Inside a patient table's pedestal stands a fixed column. A carriage with the tabletop climbs it on four rails.

Datum: the column's axis and the top of its steel foot plate, to which it is joined for good.
- Rails: 23 mm wide and 504 mm long, starting 6 mm up, two on each of two opposite sides, 40 mm either side of the axis. Their seats are 97 mm from the axis.
- Rail screws: M6 every 30 mm, reaching 10 mm past the seat.
- Overhang of patient and top: 5.7 kN m. Each of eight blocks, 98 mm long, pushes its rail sideways with up to 13.7 kN.
- The tabletop's far end is up to 3.2 m away, so tilt matters more than strength.
- A cable coil about 140 mm across rises inside; the cables enter 104 mm up, through a 40 mm way in a side without rails, 45 mm off its middle.
- 200 a year.

Tilt decides the section. A square tube of 200 mm with a 16 mm wall bends by 5.7 kN m x 0.51 m / EI = 0.00022 rad, which is 0.7 mm at 3.2 m. A 100 mm tube with that wall would give about 7 mm. Stress is only 9 MPa. The tube is S355, sawn to 511 mm, and its 168 mm inside takes the cable coil.

The sideways push on the rails is the harder problem. Three or four M6 screws lie under one block, and their friction holds about 5 kN, not 13.7. So each rail sits in a milled groove, 3 mm deep and 23.06 mm wide, whose wall takes the load: 13,700 / (3 x 98) = 47 MPa. Milling the grooves also trues the seats on a tube that isn't straight enough as bought.

The grooves leave the rails 0.06 mm of play, and the upper and lower blocks, 104 mm apart, push opposite ways. Rails that shift by that much would tilt the top by a further 0.06 / 104 x 3,200 = 1.8 mm, more than the tube's bending does. So the rails must be set in their grooves with anaerobic retaining compound, which fills the play and hardens before the table is loaded. At 47 MPa a film of 0.06 mm, with a modulus of about 1 GPa, gives 0.003 mm, or 0.1 mm at the far end. Merely laying the two rails on each side against opposite walls would leave one block and its rail's screws with up to 27.4 kN.

Behind the grooves 13 mm of wall remain for the M6 threads.

The model, in CadQuery:

```python
"""Column. The origin is on the floor, on the pedestal's axis: the column's own axis is at x = -165, and the top of its foot plate at z = 86."""

import cadquery as cq

RING_H = 23
RING_STEP = 2
ROLLER_RAIL_25 = (23, 24, 40, 48, 98, (35, 35), 6)
BASE_T = 25
SWIVEL_Z = BASE_T - RING_STEP
TURNTABLE_Z = SWIVEL_Z + RING_H
TURNTABLE_T = 25
TURNTABLE_TOP = TURNTABLE_Z + TURNTABLE_T
COLUMN_X = -165
COLUMN = 200
COLUMN_WALL = 16
COLUMN_R = 32
COLUMN_Z = 597
COLUMN_FOOT_T = 15
RAIL_SUNK, RISE_PITCH = 3, 30  # the column's rails sit in grooves, which take the side load off the screws
RISE_X = (COLUMN_X - 40, COLUMN_X + 40)
RISE_Z, RISE_RAIL_L = 344, 504
PORT_D = 40
GROOVE_PLAY = 0.06

low = TURNTABLE_TOP + COLUMN_FOOT_T
height = COLUMN_Z - low


def square(side, r):
    """A square bar with rounded corners, as tall as the column."""
    return (
        cq.Workplane("XY", origin=(COLUMN_X, 0, low))
        .rect(side, side)
        .extrude(height)
        .edges("|Z")
        .fillet(r)
    )


column = square(COLUMN, COLUMN_R).cut(square(COLUMN - 2 * COLUMN_WALL, COLUMN_R - COLUMN_WALL))

grooves = (
    cq.Workplane("XY", origin=(0, 0, low))
    .pushPoints([(x, s * COLUMN / 2) for s in (-1, 1) for x in RISE_X])
    .rect(ROLLER_RAIL_25[0] + GROOVE_PLAY, 2 * RAIL_SUNK)
    .extrude(height)
)

port = (
    cq.Workplane("YZ", origin=(COLUMN_X + COLUMN / 2, 45, 190))
    .circle(PORT_D / 2)
    .extrude(-COLUMN_WALL)
)

# threads for the rail screws, through the front and back walls
count = (RISE_RAIL_L - 30) // RISE_PITCH + 1
threads = (
    cq.Workplane("XZ", origin=(COLUMN_X, 0, RISE_Z))
    .rarray(RISE_X[1] - RISE_X[0], RISE_PITCH, 2, count)
    .circle(ROLLER_RAIL_25[6] / 2)
    .extrude(COLUMN / 2, both=True)
)

result = column.cut(grooves).cut(port).cut(threads)
```
